The white cap on top of a laboratory pipette stand has a clipped moulding mark at its centre, in a dimple 7.2 mm across at the surface and 0.6 mm deep, and needs a dark cover that hides it and finishes the top. The cap's face is flat to 30.5 mm across before its edge rounds off; the cover carries no load beyond the touch of fingers, is wiped with detergent, 70% ethanol or dilute bleach, and is put on by hand as the last step on 20,000 stands a year.

A flat sticker is enough, since the mark already lies below the surface. Polycarbonate film 0.5 mm thick is stiff enough to bridge the 7.2 mm dimple without showing it.

The outline is a plain circle, which needs no turning into line when it is stuck on and can be cut from adhesive-backed film with a simple steel-rule die. At 29.5 mm across it leaves 0.5 mm of flat face all round. That allows for a slightly off-centre hand, and keeps the edge off the cap's rounding, where it would lift and let cleaning liquid under.

CAD program (OpenSCAD, mm):

```openscad
// Badge.

$fn = 96;

badge_d = 29.5;
badge_t = 0.5;

cylinder(d = badge_d, h = badge_t);
```
